Inside a toy ball, a two-part frame slides on a column and carries two hinged flaps. This is its rear half. Datum: the ball's centre; y backwards, z up; mm.

- Front half: four fixed 2 mm pins ending at y 8.5. Hinges at x ±35, z 35.5; flap stops at (29.2, 21.2) and (-30.8, 20.7). 2 mm screws at x ±31, z 4.5 and -12, in bosses that end at y 0. The halves' patterns can differ by ±0.18 over 70.
- Flap arms, to y 2.1, swing above z 13 where they cross the side walls; between these their tips come down to z 9. Knuckles reach y 4.5, pegs y 9.
- Column: sides at x ±25.4, back at y 22, side guides 3 thick at y 0. It slides 21, greased.
- Shut, it stands on a ledge at z -25.7, back to y 25, with up to 81 N.
- A forced flap puts 100 N on a stop pin.
- The shell's screw tubes, 7.7 across at y 24, pass at x ±31.8, z 14 and -19.8.
- The shell's inside radius is 53.2; the flaps' seats close it off with flat walls at x ±37.4.
- Over the top lies a hinged crest; shut, its underside is at radius 47.6.
- 100,000 a year.

Four tight round seats would not go over four pins when the patterns differ by 0.18 mm. So the left hinge pin has a round seat of 2.14 mm, and the right one a slot 2.55 mm long and 2.14 mm high. These two locate the part. The stop pins get 2.35 mm seats, one of them also slotted, which touch only when a flap is forced. The screws pass through 2.4 mm holes and only clamp.

It is an ABS moulding with 1.6 mm walls, pulled straight backwards. The side walls run 0.3 mm from the column, and their edges stop 0.25 mm from its guides. Two feet, 4 x 1.6 mm each, take the standing load: 81 / 12.8 = 6.3 MPa.

Plates 2 mm thick, behind the arms' room, carry the pin bosses and join a curved tray at the top that braces them. Saddles at the sides hold the screw tubes.

The model, in build123d:

```python
"""Rear carrier."""

from dataclasses import dataclass
from functools import cache
from math import atan2, cos, degrees, hypot, radians, sin, tan
from build123d import *

DRAFT = 1
LONG_DRAFT = 0.6  # on deep walls and on faces that guide
PLATE = 1.6
BOSS_D = 4.2
PRESS = 0.02  # on the diameter, for pins and shafts that are knurled, or shut in between two blind holes
BALL_R = 55
WALL = 1.8
ROOM_R = BALL_R - WALL
CLOSED_Z = 58  # the centre above the floor
FLAP_HINGE = (35, 35.5)  # x and z
LEFT_SWING, RIGHT_SWING = 30, 36  # the left flap is at +x; each has its own stop pin
ARM_T = 4.2
KNUCKLE_L = 9
ARM_HEEL, ARM_TOE = (25, 27.5), (7.2, 23.65)  # the edge between them lands on the stop pin
HINGE_PIN_D, HINGE_PIN_L, HINGE_PIN_Y, PIN_BOSS_D = 2, 20, -11.5, 4.6  # ISO 8734, for hinge and stop


@dataclass(frozen=True)
class Torsion:
    wire: float
    r: float
    turns: int
    v: float  # between the legs, with the ball open
    free: float  # how far it is wound up there

    @property
    def pitch(self):
        return self.wire + 0.05

    @property
    def wrap(self):
        return 360 * self.turns + 180 - self.v

    @property
    def length(self):
        return self.pitch * self.wrap / 360


FLAP_SPRING = Torsion(0.5, 1.6, 6, 55, 66)  # it opens the flap with three times the moment of its weight
COLUMN_X = 25.4
COLUMN_BACK = 22
STEP_TOP = 32.5
GUIDE_T = 3
GUIDE_EDGE = {-1: -GUIDE_T / 2 - 0.55, 1: GUIDE_T / 2 + 0.25}  # the carrier's halves on either side of the guides
RAIL_X = 17
CARRIER_X = COLUMN_X + 0.3
CARRIER_FOOT = -25.2
CARRIER_TOP = 24
CARRIER_BACK = COLUMN_BACK + 0.4
CARRIER_SCREW_X, JOINT_Z, EAR_X, EAR_Z, EAR_D = 31, (4.5, -12), 31.8, (14, -19.8), 6.6
TUBE_D = 6.8
TUBE_END = -18
SADDLE_W = 8.6
HINGE_PLAY, STOP_PLAY, SLOT_PLAY = 0.14, 0.35, 0.55  # at the mouths of the rear half's seats: round a hinge pin, round a stop pin, and along a slot
JOINT_CLEAR_D = 2.4  # ISO 273 medium, so that the hinge pins locate the rear half and the screws only clamp it
ARM_ROOM_Y, ARM_ROOM_Z = 9.2, 13
OUTRIGGER = [(25.9, 18.5), (32, 18.5), (37.1, 23.5), (37.1, 35.5), (32.5, 39), (13, 45), (13, 41), (25.9, 35)]  # it is braced on the tray and caged by the shell
TRAY_R = 46.5
TRAY_T = 1.4
TRAY_X = 14


def polar(centre, radius, angle):
    return centre[0] + radius * cos(radians(angle)), centre[1] + radius * sin(radians(angle))


def bearing(a, b):
    return degrees(atan2(b[1] - a[1], b[0] - a[0]))


def turned(point, centre, angle):
    return polar(centre, hypot(point[0] - centre[0], point[1] - centre[1]), bearing(centre, point) + angle)


SWING = {1: LEFT_SWING, -1: RIGHT_SWING}
ARM_STOP = polar(polar(ARM_HEEL, 2.4, bearing(ARM_HEEL, ARM_TOE)), HINGE_PIN_D / 2, bearing(ARM_HEEL, ARM_TOE) + 90)
FLAP_HINGES = [(side * FLAP_HINGE[0], FLAP_HINGE[1]) for side in SWING]
FLAP_STOPS = [(side * x, z) for side, swing in SWING.items() for x, z in [turned(ARM_STOP, FLAP_HINGE, swing)]]
EARS = [(i * EAR_X, z) for i in (-1, 1) for z in EAR_Z]
JOINTS = [(i * CARRIER_SCREW_X, z) for i in (-1, 1) for z in JOINT_Z]
WAYS = {"X": ((0, 1, 0), (0, 0, 1), (1, 0, 0)), "Y": ((1, 0, 0), (0, 0, 1), (0, 1, 0)), "Z": ((1, 0, 0), (0, 1, 0), (0, 0, 1))}


def rect(u0, u1, v0, v1, r=0):
    with BuildSketch() as sketch:
        with Locations(((u0 + u1) / 2, (v0 + v1) / 2)):
            Rectangle(abs(u1 - u0), abs(v1 - v0))
        if r:
            fillet(sketch.vertices(), r)
    return sketch.face()


def disc(d, at=(0, 0)):
    with BuildSketch() as sketch:
        with Locations(at):
            Circle(d / 2)
    return sketch.face()


def discs(d, places):
    return [disc(d, at) for at in places]


def slot(a, b, d):
    with BuildSketch() as sketch:
        with Locations(((a[0] + b[0]) / 2, (a[1] + b[1]) / 2)):
            SlotCenterToCenter(hypot(b[0] - a[0], b[1] - a[1]), d, rotation=bearing(a, b))
    return sketch.face()


def outline(points, r=0):
    with BuildSketch() as sketch:
        with BuildLine():
            Polyline(*points, close=True)
        make_face()
        if r:
            fillet(sketch.vertices(), r)
    return sketch.face()


def prism(face, axis, start, end, taper=DRAFT):
    """The sketch drawn along an axis; it narrows from start to end by the taper, and widens if that is negative."""
    u, v, w = map(Vector, WAYS[axis])
    plane = Plane(w * start, u, w if end > start else -w)
    solid = Solid.extrude(face if plane.y_dir.dot(v) > 0 else face.mirror(Plane.XZ), (0, 0, abs(end - start)))
    if taper:
        solid = solid.draft([f for f in solid.faces() if abs(f.normal_at().Z) < 0.5], Plane.XY, taper)
    return solid.moved(plane.location)


def pad(faces, axis, start, end, taper=DRAFT, within=None, outside=None, mode=Mode.ADD):
    """Extrudes one sketch or several on the part that is being built, trimmed to what lies within one body and outside another."""
    solids = [prism(face, axis, start, end, taper) for face in (faces if isinstance(faces, list) else [faces])]
    if within:
        solids = [s for solid in solids for s in (solid & within).solids()]
    if outside:
        solids = [s for solid in solids for s in (solid - outside).solids()]
    add(solids, mode=mode)


def pocket(faces, axis, start, end, taper=DRAFT, within=None, outside=None):
    pad(faces, axis, start, end, taper, within, outside, Mode.SUBTRACT)


def holes(d, places, axis, start, end):
    pocket(discs(d, places), axis, start, end, 0)


def ball(r, pole=(0, 1, 0), seam=(0, 0, -1), at=(0, 0, 0)):
    return Solid.make_sphere(r, Plane(at, seam, pole))


def carrier_room(side, deep):
    return prism(rect(-CARRIER_X, CARRIER_X, CARRIER_FOOT - 8, CARRIER_TOP + 8), "Y", 0, side * deep, LONG_DRAFT)


def tray_block(side, deep):
    return prism(rect(-TRAY_X, TRAY_X, CARRIER_TOP - 1, 60), "Y", 0, side * deep, LONG_DRAFT)


def arm_room(side):
    return prism(rect(-40, 40, ARM_ROOM_Z, 40), "Y", 0, side * ARM_ROOM_Y)


def ear_outlines(side):
    """The front half's ears, or the rear half's saddles."""
    root = (CARRIER_X - 1) / EAR_X
    if side < 0:
        return [slot((x * root, z), (x, z), EAR_D) for x, z in EARS]
    return [rect(x * root, x * (EAR_X - 2) / EAR_X, z - SADDLE_W / 2, z + SADDLE_W / 2) for x, z in EARS]


def outrigger_outlines():
    return [outline([(i * x, z) for x, z in OUTRIGGER]) for i in (-1, 1)]


def landing(deep):
    """The height of the feet on which the shut ball stands on the column's step."""
    return STEP_TOP - CLOSED_Z - deep * tan(radians(LONG_DRAFT))


def pin_seats(places, play):
    """The rear half has a round seat for the left flap's pin, and for the right flap's a slot along x that takes up the halves' unequal shrinkage."""
    left, (x, z) = places
    run = (SLOT_PLAY - play) / 2
    return [disc(HINGE_PIN_D + play, left), slot((x - run, z), (x + run, z), HINGE_PIN_D + play)]


def half_carrier(side, deep):
    """What both halves have: end wall with two feet, side walls whose edges flank the column's guides, the crest's tray, ears, and the flaps' hinges and stops."""
    outer, edge, pins = CARRIER_X + PLATE, GUIDE_EDGE[side], FLAP_HINGES + FLAP_STOPS
    with BuildPart() as half:
        pad(rect(-outer, outer, CARRIER_FOOT, CARRIER_TOP), "Y", edge, side * (deep + PLATE), LONG_DRAFT)
        lands = prism(rect(-outer - 0.4, outer + 0.4, -40, 40), "Y", side * deep, edge, LONG_DRAFT)  # with reversed draft, behind the ears
        pad(ear_outlines(side), "Y", side * deep, 0, -LONG_DRAFT, within=lands)
        add([carrier_room(side, deep), arm_room(side)], mode=Mode.SUBTRACT)
        add((tray_block(side, deep + PLATE) & ball(TRAY_R, (1, 0, 0))) - (ball(TRAY_R - TRAY_T, (1, 0, 0)) & prism(rect(-20, 20, 0, 60), "Y", -side, side * deep, 0)))
        pad(ear_outlines(side) + [rect(i * RAIL_X - 2, i * RAIL_X + 2, landing(deep), CARRIER_FOOT + 1) for i in (-1, 1)], "Y", side * deep, side * (deep + PLATE), 0)
        pad(outrigger_outlines(), "Y", side * ARM_ROOM_Y, side * (ARM_ROOM_Y + 2), 0, within=ball(ROOM_R - 0.3), outside=tray_block(side, deep + PLATE))
        pad(discs(PIN_BOSS_D, pins), "Y", side * ARM_ROOM_Y, side * (ARM_ROOM_Y + 2) if side > 0 else HINGE_PIN_Y - 1, 0, within=ball(ROOM_R - 0.3))
        lug = KNUCKLE_L / 2 + 0.15 + (FLAP_SPRING.length + FLAP_SPRING.wire + 0.2) * (side < 0)
        for places, end, play in ((FLAP_HINGES, side * lug, HINGE_PLAY), (FLAP_STOPS, side * (ARM_T / 2 + 0.7), STOP_PLAY)):
            pad(discs(PIN_BOSS_D, places), "Y", side * ARM_ROOM_Y, end)
            if side < 0:
                holes(HINGE_PIN_D - PRESS, places, "Y", end, HINGE_PIN_Y)
            else:
                pocket(pin_seats(places, play), "Y", end, HINGE_PIN_Y + HINGE_PIN_L + 0.2, LONG_DRAFT)
    return half.part


@cache
def make_rear_carrier():
    face, edge = CARRIER_BACK + PLATE, GUIDE_EDGE[1]
    with BuildPart() as carrier:
        add(half_carrier(1, CARRIER_BACK))
        pocket(rect(-18, 18, CARRIER_FOOT + 7, CARRIER_TOP - 7, 4), "Y", CARRIER_BACK, face, 0)
        pad([rect(x * (CARRIER_X + 0.8) / CARRIER_SCREW_X, x, z - 2.2, z + 2.2) for x, z in JOINTS], "Y", edge, 2 * edge, 0)
        pad(discs(BOSS_D + 0.8, JOINTS), "Y", edge, 2 * edge, 0)
        pad(discs(BOSS_D + 0.8, JOINTS), "Y", edge, 0, 0)
        holes(JOINT_CLEAR_D, JOINTS, "Y", 0, 2 * edge)
        holes(TUBE_D + 2 * (face - TUBE_END) * tan(radians(LONG_DRAFT)) + 0.1, EARS, "Y", CARRIER_BACK, face)
    return carrier.part


result = make_rear_carrier()
```
